- Turns the level pull of a screw into the downward push of a paper clamp.
- Datum: clamp's centre line, bed level, clamp open.
- Clamp bar: two 12 mm pins, 100 mm either side, 105 mm up. They must descend 42.7 mm, with about 1 mm in reserve.
- Housing posts: 12 mm necks at 144 mm left and 74 mm right, 107 mm up. They carry and guide this part, and stop the clamp when open.
- Nut: 18 mm square, 20 mm long, centred 170 mm right, 111 mm up. Its M12 screw runs from 158 mm rightwards. It pulls right with up to 2.9 kN and must not turn.
- Room: 6.9 mm thick; housing 127 mm up; a 12 mm post 208 mm left, 98 mm up; below, the clamp bar's foot, its top 46.5 mm up, with a 3 mm inner bend; guides up to 90 mm, from 163 mm either side; nothing beyond 232 mm right at full travel.
- Greased; 50 cuts daily for ten years.
- 3,000 a year.

Two 45° slots do the conversion: each millimetre to the right pushes the pins down by one. Both pins ride on one plate, so the clamp bar stays level.

The pins rub under load for years, so the part is laser-cut from 6 mm wear steel of 450 HB. The plate is hard as sold and needs no heat treatment that could warp it.

The pin and post slots are 12.3 mm wide, for 0.3 mm of play. The post slots allow 44 mm of travel, and their right ends stop the open clamp. The body is 32 mm high. Only two lobes hang lower, around the sloping slots, and they clear the guides.

A window of 20.3 x 18.3 mm holds the square nut, so it cannot turn. A 14.5 mm slot, open at the right end, clears the screw and leaves shoulders for the nut to pull on.

CAD program (OpenSCAD, mm):

```openscad
// Clamp slide, seen from the front. x counts from 10 mm left of the clamp's centre line, y from the bed.

$fn = 96;

THROAT_L = -148;
THROAT_R = 168;
MIDDLE = (THROAT_L + THROAT_R) / 2;
SLIDE_POSTS = [[-134, 107], [84, 107]];
OPENING = 42;
OVERTRAVEL = 2;
TRAVEL = OPENING + OVERTRAVEL;
RAMP_OFF = 100;
RAMP_Z = 105;
RAMP_PIN_D = 12;
PLAY = 0.3;
RAMP_XS = [MIDDLE - RAMP_OFF, MIDDLE + RAMP_OFF];
SLIDE_T = 6;
SLIDE_LOW = 94;
SLIDE_TOP = 126;
POST_NECK = 12;
SCREW_D = 12;
SCREW_Z = 111;
SCREW_L = 84;
BEARING_X = 252;
NUT_X = 180;
NUT_L = 20;
NUT_W = 18;

left = SLIDE_POSTS[0][0] - TRAVEL - 12;
right = NUT_X + NUT_L / 2 + 8;
low = RAMP_Z - TRAVEL - 12;
lobes = [
    for (x = RAMP_XS) each [
        [x - TRAVEL - 13, SLIDE_LOW, 6],
        [x - TRAVEL - 13, low, 8],
        [x - TRAVEL + 7, low, 8],
        [x - TRAVEL + 7 + SLIDE_LOW - low, SLIDE_LOW, 10]
    ]
];

function xy(c) = [c[0], c[1]];

// The arc of radius r that rounds corner p on the way from a to b.
function corner_arc(a, p, b, r) =
    let (
        d1 = (p - a) / norm(p - a),
        d2 = (b - p) / norm(b - p),
        heading = atan2(d1[1], d1[0]),
        turn = atan2(cross(d1, d2), d1 * d2),
        side = sign(turn) * r,
        centre = p - d1 * r * tan(abs(turn) / 2) + side * [-d1[1], d1[0]],
        steps = ceil($fn * abs(turn) / 360)
    )
    [for (i = [0 : steps])
        let (h = heading + turn * i / steps)
        centre + side * [sin(h), -cos(h)]];

// The outline of a plate with the corners [x, y, radius], counterclockwise.
module plate(corners) {
    n = len(corners);
    polygon([
        for (i = [0 : n - 1])
            each corner_arc(xy(corners[(i + n - 1) % n]), xy(corners[i]),
                            xy(corners[(i + 1) % n]), corners[i][2])
    ]);
}

// The outline of a slot with its end centres at a and b.
module slot(a, b, width) {
    hull() {
        translate(a) circle(d = width);
        translate(b) circle(d = width);
    }
}

module slide() {
    linear_extrude(SLIDE_T)
        difference() {
            plate(concat(
                [[left, SLIDE_LOW, 8]],
                lobes,
                [[right, SLIDE_LOW, 2], [right, SLIDE_TOP, 2], [left, SLIDE_TOP, 8]]
            ));

            for (p = SLIDE_POSTS)  // the slots' right ends stop the opened clamp
                slot([p[0] - TRAVEL, p[1]], [p[0] - PLAY / 2, p[1]], POST_NECK + PLAY);

            for (x = RAMP_XS)
                slot([x + 0.5, RAMP_Z + 0.5], [x - TRAVEL, RAMP_Z - TRAVEL], RAMP_PIN_D + PLAY);

            slot([BEARING_X - SCREW_L - TRAVEL + 4, SCREW_Z], [right + 10, SCREW_Z], SCREW_D + 2.5);

            translate([NUT_X, SCREW_Z])
                square([NUT_L + PLAY, NUT_W + PLAY], center = true);
        }
}

slide();
```
